- Lines the hollow middle of a robot joint. It shields the cables from the fast motor shaft and carries the ring that tells the output's angle.
- Datum: a shoulder in the output hub; lengths run from there toward the motor's rear.
- Hub: bore Ø35.03, 11 mm long, on the far side of the shoulder. Retaining compound holds the part in it.
- Angle ring: bore Ø35.03, stops against the part at 167.5 mm, and is set with retaining compound too.
- Ball bearing: bore Ø35, from 173.1 to 178.1 mm.
- Motor shaft round the part: bore Ø39, up to 3,200 rpm. The part itself turns at 20 rpm at most.
- Inside: two 3.8 mm power cores and a 2.4 mm lead, which twist as the joint turns.
- Bush that holds these leads: Ø31.8, glued 5 mm deep into the part's bore at the hub end.
- No load but the ring, its own weight, and what the leads pull and twist at their bush.
- 240 a year.

The tube has to be straight and light, with as much room inside as its seats allow. Drawn 6061-T6 tube of Ø38 with a 3 mm wall brings the bore finished. Ø37 is not a common stock size, and some 46 m a year are too few to have it drawn, so the middle is turned down by 0.5 mm a side along with the two ends, on a mandrel.

The middle is Ø37, which leaves 1 mm all round to the spinning shaft. Both ends step down to Ø35, for the hub at one end and for ring and bearing at the other. The steps are the stops: one meets the hub's shoulder, the other sets the angle ring 167.5 mm away.

The bore is Ø32. That leaves 1.5 mm of wall at the seats and 2.5 between them, enough for a part that carries almost nothing. The cores lie in a row about 11 mm wide, so they have room to twist.

The tube ends 0.5 mm behind the bearing, which makes it 189.6 mm long.

CAD program (build123d, mm):

```python
"""Large output tube."""

from dataclasses import dataclass
from functools import cache
from math import cos, hypot, radians, sin
from build123d import *

EDGE = 0.5  # lead-in of turned pieces
BOARD_T = 1.6  # thickness of a circuit board
WINDING_GAP = 3  # between a reducer's back and the motor's end winding
GAP = 1
END_PLATE_T = 4
END_PLATE_PILOT = 2
END_PLATE_SCREWS = (50, 145, -145, -50)
STANDOFF = 5


@dataclass(frozen=True)
class Size:
    """One size of joint. z runs along its axis toward the output, from the reducer's seat."""
    name: str
    neck: float
    barrel: float
    wall: float
    cap: float  # mean depth of the cap
    rim: float  # width of the flange under the cap
    cap_screw: int
    blend: float
    step: float  # length of the neck
    gear: tuple  # frame size, ratio; N m rated at 2000 rpm, at the peak, and permitted as a mean load at low speed
    gear_grams: tuple
    flange: tuple  # diameter, thickness, bolt circle, screw, its length, screws
    body: tuple  # diameter, depth, diameter of the nose that holds the output's seal
    output: tuple  # diameter, height, bolt circle, screws, thread, their length
    wave: tuple  # input shaft: bore, diameter, pilot, end z, bolt circle, screw, its length
    motor: tuple  # diameter, stack, end winding, stator bore, rotor bore, bare rim, slots
    motor_rating: tuple  # N m, grams of stator and rotor
    winding: str
    case: tuple  # diameter, flange thickness, seat ring of the housing
    bearing: tuple  # name, bore, diameter, width
    shaft_bore: float
    tube: tuple  # diameter, bore
    tube_bearing: tuple  # name, bore, diameter, width
    brake: tuple  # diameter, length, bolt circle, screw, its length, N m, grams
    hub: tuple  # diameter, web, radial screws, thread, their length
    board: tuple  # name, diameter, hole, circle of the standoffs
    core: float  # a power lead with its insulation

    gap = property(lambda s: s.flange[1] + s.flange[3] + 1.5)  # the middle of the joint gap
    bulge = property(lambda s: (s.barrel - s.neck) / 2)
    seat = property(lambda s: -s.case[1])
    hub_start = property(lambda s: s.gap + GAP / 2)
    hub_end = property(lambda s: s.output[1] + s.hub[1])
    hub_l = property(lambda s: s.hub_end - s.hub_start)
    stack_front = property(lambda s: -s.body[1] - WINDING_GAP - s.motor[2])
    stack_rear = property(lambda s: s.stack_front - s.motor[1])
    end_wall = property(lambda s: s.stack_rear - s.motor[2] - 5)
    case_rear = property(lambda s: s.end_wall - s.bearing[3] - 3)
    brake_rear = property(lambda s: s.case_rear - s.brake[1])
    ring_face = property(lambda s: s.brake_rear - 8)
    reader = property(lambda s: s.ring_face - 1)
    plate_face = property(lambda s: s.reader - BOARD_T)
    skirt_end = property(lambda s: s.plate_face - END_PLATE_PILOT)
    plate_back = property(lambda s: s.skirt_end - END_PLATE_T)
    drive_board = property(lambda s: s.plate_back - STANDOFF)
    tube_bearing_rear = property(lambda s: s.plate_face - 0.5 - s.tube_bearing[3])
    slim = property(lambda s: min(s.motor[0] / 2 + 4, s.case[0] / 2 - 1))  # the case's radius behind the reducer
    skirt = property(lambda s: s.brake[0] + 1)  # its bore round the brake
    lead_hole = property(lambda s: round(2.3 * s.core))
    lead_z = property(lambda s: s.end_wall + s.lead_hole / 2 + 0.5)
    flats = property(lambda s: round(0.6 * s.bearing[1] + 0.4 * s.shaft_bore, 1))  # across the rotor shaft, in the brake's hub
    flange_holes = property(lambda s: ring(s.flange[2] / 2, s.flange[5]))
    plate_holes = property(lambda s: [ring(s.slim - 3, 1, a)[0] for a in END_PLATE_SCREWS])
    reader_holes = property(lambda s: ring(s.bearing[1] / 2 + 12, 3, 60))
    output_dowel = property(lambda s: (-s.output[2] / 2, 0))
    cap_holes = property(lambda s: ring(s.barrel / 2 - s.cap_screw - 3.5, 4, 45))


LARGE_BOARD = ("Large", 112, 34, 90)
LARGE = Size("Large", 188, 206, 6, 46, 16, 4, 8, 24, (50, 160, 688, 1534, 1096), (7570, 1740, 800), (180, 15, 171, 5, 30, 30), (156, 49, 142), (122, 30, 92, 14, 8, 20), (46, 55, 64, -60, 55, 4, 12),
             (135, 35, 6, 108, 93, 2.8, 24), (9.5, 1400, 630), "parallel winding, 59 A, 2600 rpm", (160, 5, 14), ("6809", 45, 58, 7), 39, (37, 32), ("6707", 35, 44, 5),
             (130, 16, 118, 4, 25, 10, 1020), (172, 8, 12, 6, 16), LARGE_BOARD, 3.8)


def ring(radius, count, start=0):
    return [(radius * cos(radians(start + 360 * k / count)), radius * sin(radians(start + 360 * k / count))) for k in range(count)]


def turn_at(points, k):
    """Positive where the outline turns left."""
    (ax, ay), (bx, by), (cx, cy) = (points[i % len(points)][:2] for i in (k - 1, k, k + 1))
    return ((bx - ax) * (cy - by) - (by - ay) * (cx - bx)) / hypot(bx - ax, by - ay) / hypot(cx - bx, cy - by)


def outline(points, plane=Plane.XY, edge=0):
    """A face through (u, v) or (u, v, corner radius); edge breaks its square outer corners."""
    sense = 1 if sum(a[0] * b[1] - a[1] * b[0] for a, b in zip(points, [*points[1:], points[0]])) > 0 else -1
    with BuildSketch() as sketch:
        Polygon(*[p[:2] for p in points[::sense]], align=None)
        for k, p in enumerate(points):
            corner = sketch.vertices().sort_by_distance((*p[:2], 0))[0]
            if len(p) > 2 and p[2]:
                fillet(corner, p[2])
            elif edge and len(p) == 2 and p[0] and sense * turn_at(points, k) > 0.9:
                chamfer(corner, edge)
    return plane * sketch.sketch


def half_section(points, edge=EDGE):
    """Half of a turned piece, as (radius, z)."""
    return outline(points, Plane.XZ, edge)


@cache
def make_output_tube(s):
    """Shields the cables and carries the output's code ring, from a shoulder in the hub to a bearing in the end plate.
    The hub's shoulder, from which the brief measures, is at z = 32; the motor's rear lies toward -z."""
    body, bore, seat = s.tube[0] / 2, s.tube[1] / 2, s.tube_bearing[1] / 2
    rear, nose, shoulders = s.tube_bearing_rear - 0.5, s.hub_end + 5, (s.ring_face + 2.5, s.output[1] + 2)
    with BuildPart() as tube:
        revolve(half_section([(bore, rear), (seat, rear), (seat, shoulders[0]), *((body, z, 0) for z in shoulders), (seat, shoulders[1]), (seat, nose), (bore, nose)], 0.3), Axis.Z)
    return tube.part


result = make_output_tube(LARGE)
```
